This part is the floor, nose and tail of a field rover's chassis box. Datum: underside of the floor, on the centre line below the main axle; y runs back, z up.

- Upright walls stand at x ±220 from y −70 to 390, and taper to x ±62 at y −408. Their 21 mm flanges lie inside this part; along the tail ramp they have none.
- The walls' lower edges rise from (y −275, z 0) to (−408, 67), and from (358, 0) to (390, 65).
- The lid's top is at z 140; it is 2 mm thick and also screws to the tail.
- Cross walls at y −224 and −56 bring in the arm's 180 Nm.
- Two 2.9 kg batteries: M4 at x ±12 and ±188, y 258.
- Board carriers: M4 at x ±36 and ±164, y 125.
- Levelling-bar mount on the tail: M4 at x ±56, z 80 and 114.
- Three cameras with 20 mm lenses look out of nose and ramps.
- The electronics stand on the floor, on M3 screws.
- Gravel and dust; one a year.

One sheet from nose to tail leaves no seam across the floor, where gravel strikes. I use 2 mm 5052-H32, which folds at a 2 mm inside radius, cut by laser with every hole in the outline.

Four bends follow the walls' lower edges. A fifth turns the tail's top edge inward as a flange for the lid's screws.

The walls and cross walls are riveted on through 56 holes of 3.1 mm, so their loads enter along the seams, except on the tail ramp, which has no rivets. An M4 thread would get fewer than three turns in 2 mm, so the holes for batteries, carriers, bar mount and lid are 5.4 mm, for pressed-in clinch nuts. The lenses get 20.6 mm holes with two screw holes each. Apart from these and the rivet holes the nose stays closed: even a 22 × 5 mm slot there would serve nothing and let dust in.

The part in build123d (millimetres):

```python
"""Hull. One sheet from the nose along the belly to the tail. z counts from the ground: the brief's datum lies at z 355."""

from collections import namedtuple
from math import radians, tan
from build123d import *

BAR_Z = 452
BAR_PLATE_SCREWS = (56, 17)
SHEET, BEND_R, FLANGE_W, FLANGE_HOLE = 2, 2, 21, 13
DECK_Z, BELLY_Z = 495, 355
NOSE_Y, NOSE_HALF, NOSE_Z, RAMP_Y = -408, 62, 422, -275
SHOULDER_Y, SIDE_X = -70, 220
TAIL_Y, TAIL_Z, TAIL_RAMP_Y = 390, 420, 358
BULKHEAD_GAP = 84
BULKHEAD_END_X = 178
DOUBLER_SCREW_X = 95
BATTERY = (150, 180, 75)
BATTERY_AT = (100, 258)
BATTERY_SCREW = BATTERY[0] / 2 + 13
COMPUTER = (90, 103, 35)
COMPUTER_AT = (-72, -140)
RADIO, RADIO_AT = (120, 60, 25), (-110, -10)
RECEIVER, RECEIVER_AT = (50, 50, 15), (20, -10)
CONTACTOR = (60, 36, 32)
CONTACTOR_AT = (140, -25)
POWER_BOARD_AT = (86, -140)
POWER_BOARD_HOLES = (45, 55)
RAIL_AT = (100, 125)
LENS_D = 20
CAMERA_SCREW = 12
NOSE_CAMERA_Z = 443
RAIL_SCREW = 64
J1_Y = -140
CLEAR = {3: 3.4, 4: 4.5, 5: 5.5, 6: 6.6}
RIVET_HOLE = 3.1
CLINCH_HOLE = 5.4
STANDOFF_D = 4.2
DOWN = (Align.CENTER, Align.CENTER, Align.MAX)
Bend = namedtuple("Bend", "face a b angle radius beyond")
BENDS = []


def corners_of(x, y):
    return [(x, y), (-x, y), (-x, -y), (x, -y)]


def spread(a, b, count):
    return [a + (b - a) * k / (count - 1) for k in range(count)]


def outline(points, plane=Plane.XY, radius=0):
    """A polygon with rounded corners."""
    twice_area = sum(a[0] * b[1] - a[1] * b[0] for a, b in zip(points, [*points[1:], points[0]]))
    with BuildSketch(plane) as sketch:
        Polygon(*(points if twice_area > 0 else points[::-1]), align=None)
        if radius:
            fillet(sketch.vertices(), radius)
    return sketch.sketch


def fold(face, a, b, angle, t=SHEET, radius=BEND_R):
    """Bends the sheet that lies on face at its edge a-b (metal on the left) toward +z. Gives the plane beyond, y leading away."""
    a, b, up = face.from_local_coords(a), face.from_local_coords(b), face.z_dir
    along, middle = (b - a).normalized(), (a + b) / 2
    hinge = Axis(middle + up * (t + radius), -along) if angle > 0 else Axis(middle - up * radius, along)
    revolve(Face(Wire.make_polygon([a, b, b + up * t, a + up * t])), hinge, abs(angle))
    turned = [v.rotate(Axis((0, 0, 0), hinge.direction), abs(angle)) for v in (middle - hinge.position, up)]
    BENDS.append(Bend(face, a, b, angle, radius, Plane(hinge.position + turned[0], -along, turned[1])))
    return BENDS[-1].beyond


def flange(face, a, b, angle, length, t=SHEET, radius=BEND_R):
    """A bend and a straight leg of that length."""
    beyond, half = fold(face, a, b, angle, t, radius), (Vector(b) - Vector(a)).length / 2
    extrude(outline([(-half, 0), (half, 0), (half, length), (-half, length)], beyond), t)
    return beyond


def slope(a, b):
    """A face across the box through two points (y, z), front to back along the underside; z points in, as on all its faces."""
    return Plane((0, *a), (1, 0, 0), (0, a[1] - b[1], b[0] - a[0]))


NOSE = slope((NOSE_Y, DECK_Z), (NOSE_Y, NOSE_Z))
RAMP = slope((NOSE_Y, NOSE_Z), (RAMP_Y, BELLY_Z))
BELLY = slope((0, BELLY_Z), (1, BELLY_Z))
TAIL_RAMP = slope((TAIL_RAMP_Y, BELLY_Z), (TAIL_Y, TAIL_Z))
TAIL = slope((TAIL_Y, TAIL_Z), (TAIL_Y, DECK_Z))
DECK = slope((1, DECK_Z), (0, DECK_Z))
SIDES = {s: Plane((s * SIDE_X, 0, 0), (0, -s, 0), (-s, 0, 0)) for s in (1, -1)}
CHEEK_WAYS = {s: Vector(s * (SIDE_X - NOSE_HALF), SHOULDER_Y - NOSE_Y).normalized() for s in (1, -1)}
CHEEKS = {s: Plane((s * NOSE_HALF, NOSE_Y, 0), way * -s, (-s * way.Y, abs(way.X), 0)) for s, way in CHEEK_WAYS.items()}


def meet(a, b, c):
    """Where three planes meet."""
    u, v, w = a.z_dir, b.z_dir, c.z_dir
    return (v.cross(w) * u.dot(a.origin) + w.cross(u) * v.dot(b.origin) + u.cross(v) * w.dot(c.origin)) / u.dot(v.cross(w))


def angle_of(a, b):
    return a.z_dir.get_angle(b.z_dir)


def back_from(face, bound, distance):
    """The plane that cuts face so far inside its edge with bound, square to face."""
    way = (bound.z_dir - face.z_dir * bound.z_dir.dot(face.z_dir)).normalized()
    return Plane(meet(face, bound, Plane(face.origin, z_dir=way.cross(face.z_dir))) + way * distance, z_dir=way)


def bend_start(face, bound):
    return back_from(face, bound, (BEND_R + SHEET) * tan(radians(angle_of(face, bound)) / 2))


def flat(face, spot):
    return tuple(face.to_local_coords(Vector(spot)))[:2]


def edge_between(face, bound, ends, margins=(0, 0)):
    """The edge of face along bound, between two other bounds, with the metal on its left."""
    a, b = (meet(face, bound, end) for end in ends)
    along = (b - a).normalized()
    a, b = flat(face, a + along * margins[0]), flat(face, b - along * margins[1])
    return (a, b) if face.z_dir.cross(along).dot(bound.z_dir) > 0 else (b, a)


def wall(face, bounds):
    """The flat of a face inside its bounds, which are given in turn."""
    return outline([flat(face, meet(face, a, b)) for a, b in zip(bounds, [*bounds[1:], bounds[0]])], face)


def seam(outer, flanged, ends, margins, count):
    """Fastener places on the outer sheet, along the flange of the other; z points out."""
    line = back_from(outer.offset(SHEET), flanged, FLANGE_HOLE)
    a, b = edge_between(outer, line, ends, margins)
    return [Plane(outer.from_local_coords(p), z_dir=-outer.z_dir).location for p in spread(Vector(a), Vector(b), count)]


def outside(face, spots):
    return [Plane(p, (0, 0, 1) if abs(face.z_dir.Z) < 0.1 else (1, 0, 0), -face.z_dir).location for p in spots]


def on_level(z, centre, spots):
    return [Vector(centre[0] + x, centre[1] + y, z) for x, y in spots]


def punch(places, d, depth=2 * SHEET):
    with Locations(*places):
        Cylinder(d / 2, depth, align=DOWN, mode=Mode.SUBTRACT)


def rivets_of_cheek(s):
    return seam(NOSE, CHEEKS[s], (DECK, RAMP), (17, 16), 4) + seam(RAMP, CHEEKS[s], (NOSE, BELLY), (32, 34), 8) + seam(BELLY, CHEEKS[s], (RAMP, SIDES[s]), (28, 68), 4)


def rivets_of_side(s):
    return seam(BELLY, SIDES[s], (CHEEKS[s], TAIL_RAMP), (60, 30), 5) + seam(TAIL, SIDES[s], (DECK, TAIL_RAMP), (20, 18), 3)


BULKHEAD_SPOTS = [(x, y * (BULKHEAD_GAP - FLANGE_HOLE)) for y in (1, -1) for x in (-DOUBLER_SCREW_X, 0, DOUBLER_SCREW_X)]
BULKHEAD_ENDS = [(x, BULKHEAD_GAP - FLANGE_HOLE) for x in (-BULKHEAD_END_X, BULKHEAD_END_X)]
BULKHEAD_RIVETS = outside(BELLY, on_level(BELLY_Z, (0, J1_Y), BULKHEAD_SPOTS + BULKHEAD_ENDS))
TAIL_SCREWS = seam(DECK, TAIL, (SIDES[1], SIDES[-1]), (130, 130), 2)
BAR_PLATE_PLACES = outside(TAIL, [Vector(x, TAIL_Y, BAR_Z + z) for x, z in corners_of(*BAR_PLATE_SCREWS)])
BATTERY_SCREWS = outside(BELLY, [Vector(s * BATTERY_AT[0] + x, BATTERY_AT[1], BELLY_Z) for s in (1, -1) for x in (-BATTERY_SCREW, BATTERY_SCREW)])
RAIL_SCREWS = outside(BELLY, [Vector(s * RAIL_AT[0] + x, RAIL_AT[1], BELLY_Z) for s in (1, -1) for x in (-RAIL_SCREW, RAIL_SCREW)])
STANDOFFS = outside(BELLY, on_level(BELLY_Z, POWER_BOARD_AT, corners_of(*POWER_BOARD_HOLES)))
UNITS = {"Computer": (COMPUTER, COMPUTER_AT), "Radio": (RADIO, RADIO_AT), "Receiver": (RECEIVER, RECEIVER_AT), "Contactor": (CONTACTOR, CONTACTOR_AT)}
HULL_CAMERAS = outside(NOSE, [(0, NOSE_Y, NOSE_CAMERA_Z + 5)]) + outside(RAMP, [(0, (NOSE_Y + 3 * RAMP_Y) / 4, (NOSE_Z + 3 * BELLY_Z) / 4)]) + outside(TAIL_RAMP, [(0, (TAIL_Y + TAIL_RAMP_Y) / 2, (TAIL_Z + BELLY_Z) / 2)])
CAMERA_SCREWS = [(CAMERA_SCREW, CAMERA_SCREW), (-CAMERA_SCREW, -CAMERA_SCREW)]


def unit_screws(size):
    return corners_of(size[0] / 2 - 7, size[1] / 2 - 7)[::1 if size is COMPUTER else 2]


under_deck = DECK.offset(SHEET)
faces = [NOSE, RAMP, BELLY, TAIL_RAMP, TAIL]
with BuildPart() as part:
    for k, face in enumerate(faces):
        front = bend_start(face, faces[k - 1]) if k else under_deck
        back = bend_start(face, (*faces, under_deck)[k + 1])
        flanks = [CHEEKS] if k < 2 else [CHEEKS, SIDES] if k == 2 else [SIDES]
        extrude(wall(face, [front, *[f[1] for f in flanks], back, *[f[-1] for f in flanks[::-1]]]), SHEET)
        if face is TAIL:
            flange(face, *edge_between(face, back, (SIDES[1], SIDES[-1]), (FLANGE_W + 4,) * 2), 90, FLANGE_W - BEND_R - SHEET)
        else:
            fold(face, *edge_between(face, back, (flanks[-1][1], flanks[-1][-1])), angle_of(face, faces[k + 1]))
    punch([p for s in (1, -1) for p in rivets_of_cheek(s) + rivets_of_side(s)] + BULKHEAD_RIVETS, RIVET_HOLE)
    punch(TAIL_SCREWS + BAR_PLATE_PLACES + RAIL_SCREWS + BATTERY_SCREWS, CLINCH_HOLE)
    punch(STANDOFFS, STANDOFF_D)
    punch([p for size, at in UNITS.values() for p in outside(BELLY, on_level(BELLY_Z, at, unit_screws(size)))], CLEAR[3])
    punch(HULL_CAMERAS, LENS_D + 0.6)
    punch([p * Pos(*spot) for p in HULL_CAMERAS for spot in CAMERA_SCREWS], CLEAR[3])

result = part.part
```
